Chair frames of 20 mm steel tube are clamped in fixtures for robot welding. This small block tells each tube where to lie.

- It stands on a flat plate, 10 or 12 mm thick, held by two M5 x 20 screws from behind, 16 mm either side of the tube's centre line.
- The tube's axis lies 20 mm above the plate, parallel to it and square to the line of the screws.
- A toggle clamp beside it presses the tube down with 1 kN.
- Tubes vary slightly in diameter and must still be centred sideways.
- The operator lifts tubes out straight or up to 45° aslant, since some of a frame's locators face up and others sideways. Spatter gets everywhere.
- Twelve in each cell, 2,400 a year; buyers will also order them singly for new fixtures.

A 90° vee centres a round tube whatever its exact diameter, and lets it out straight or up to 45° aslant, where it slides along one flank. For a 20 mm tube with its axis at 20 mm, the flanks would meet 20 − 10√2 = 5.9 mm above the base. I round the root at 2 mm, so the cut has no sharp corner and the tube still bears only on the flanks. Under the root, 6.7 mm of steel remains.

The block is a profile 44 mm wide and 22 mm high, laser cut from 25 mm S235 plate. The plate's thickness becomes the length of support along the tube. One outline makes the vee, so no milling is needed.

The two M5 threads go in from below, at ±16 mm, where the flanks are highest. They are 11 mm deep, and the screws use 8 to 10 mm of that. The clamp's 1 kN puts about 707 N on each flank. The finish is zinc.

The model, in CadQuery:

```python
"""Locator."""

import math
import cadquery as cq

PITCH = {3: 0.5, 4: 0.7, 5: 0.8, 6: 1, 8: 1.25, 10: 1.5, 12: 1.75, 16: 2}

WORK_D, WORK_H = 20, 20  # a chair's tube, and the height of its axis in a locator
LOCATOR_T = 25
LOCATOR_SCREWS = (-16, 16)
SCREW_SIZE, SCREW_DEPTH = 5, 11


def tapped(spots, size, depth):
    """ISO metric coarse threads, up from the plane y = 0; a blind one is drilled three pitches deeper"""
    pitch = PITCH[size]
    thread = cq.Workplane("XZ").pushPoints(spots).circle(size / 2).extrude(-depth)
    core = cq.Workplane("XZ").pushPoints(spots).circle((size - pitch) / 2).extrude(-(depth + 3 * pitch))
    return thread.union(core)


def make_locator():
    """A 90 degree vee for a chair's tube. It lies on its side: y is the height above the fixture's plate, and the tube runs along z."""
    apex = WORK_H - WORK_D / math.sqrt(2)
    return (
        cq.Workplane("XY")
        .polyline([(-22, 0), (22, 0), (22, 22), (22 - apex, 22), (0, apex), (apex - 22, 22), (-22, 22)])
        .close()
        .extrude(LOCATOR_T)
        .edges(cq.selectors.NearestToPointSelector((0, apex, LOCATOR_T / 2)))
        .fillet(2)
        .cut(tapped([(u, LOCATOR_T / 2) for u in LOCATOR_SCREWS], SCREW_SIZE, SCREW_DEPTH))
    )


result = make_locator()
```
